Guard for either end of a 115 kg garden robot, also used as the handle for pushing it. Datum: the underside of the frame rails, at the outer of two bolts.

- Bolts up into the rails: M6 at x ±135, at the datum and 30 mm further inboard. The rail ends 15 to 18 mm outboard of the datum.
- A separate steel bar, 12.7 mm in diameter and 55 mm long, is welded into each leg, flush with its end, and has the same two bolt holes.
- At the front it protects a hood 101 mm high and a control panel 216 mm wide. The panel's stop button stands 46 mm outboard of the datum and must stay easy to hit.
- A person pushes with 400 N, 95 mm above the rail's underside.
- Outdoors, wet, often knocked; it must be quick to replace.
- The same part fits both ends: 1,000 a year.

The stop button has to be reached through the guard, so it is an open loop and not a plate. One length of 16 × 1.5 steel tube makes it, with four bends of one 36 mm radius, so the bender needs a single die.

The legs lie under the rails and the loop stands upright. Its top reaches 103 mm above the rail's underside, just over the hood. The tube's inner side stands 16 mm beyond the button.

At 400 N each leg takes 200 N at 103 mm above its axis. Over a section modulus of 227 mm³ that is 91 MPa, well inside S235. The loop yields at about 1 kN, so a hard crash bends it before it hurts the frame, and four bolts change it. The 6.6 mm holes go straight through both walls of each leg. The bolts draw on the bar between those walls; an empty tube would be crushed as they are tightened.

CAD program (CadQuery, mm):

```python
"""Bumper. Its legs lie on z = 0 and point to +y; the loop stands up at y = 0.
The brief's datum, the rails' underside at the outer bolts, is at y = 70, z = 8."""

import cadquery as cq

SIDES = (1, -1)
CLEAR = {3: 3.4, 4: 4.5, 5: 5.5, 6: 6.6, 8: 9}
RAIL_X = 135
BUMPER_D, BUMPER_WALL, BUMPER_R, BUMPER_RISE, BUMPER_LEG, BUMPER_HOLES = 16, 1.5, 36, 103, 115, (70, 100)

half = [(RAIL_X, BUMPER_LEG, 0), (RAIL_X, 0, 0), (RAIL_X, 0, BUMPER_RISE)]
points = [cq.Vector(*p) for p in half + [(-x, y, z) for x, y, z in half[::-1]]]

# straight runs joined by tangent arcs at the square corners
edges = []
start = points[0]
for before, corner, after in zip(points, points[1:], points[2:]):
    bend_start = corner + (before - corner).normalized() * BUMPER_R
    bend_end = corner + (after - corner).normalized() * BUMPER_R
    edges.append(cq.Edge.makeLine(start, bend_start))
    edges.append(cq.Edge.makeTangentArc(bend_start, corner - before, bend_end))
    start = bend_end
edges.append(cq.Edge.makeLine(start, points[-1]))
path = cq.Wire.assembleEdges(edges)

holes = (
    cq.Workplane("XY")
    .pushPoints([(s * RAIL_X, y) for s in SIDES for y in BUMPER_HOLES])
    .circle(CLEAR[6] / 2)
    .extrude(BUMPER_D, both=True)
)

bumper = (
    cq.Workplane("XZ", origin=half[0])
    .circle(BUMPER_D / 2)
    .circle(BUMPER_D / 2 - BUMPER_WALL)
    .sweep(path)
    .cut(holes)
)

result = bumper
```
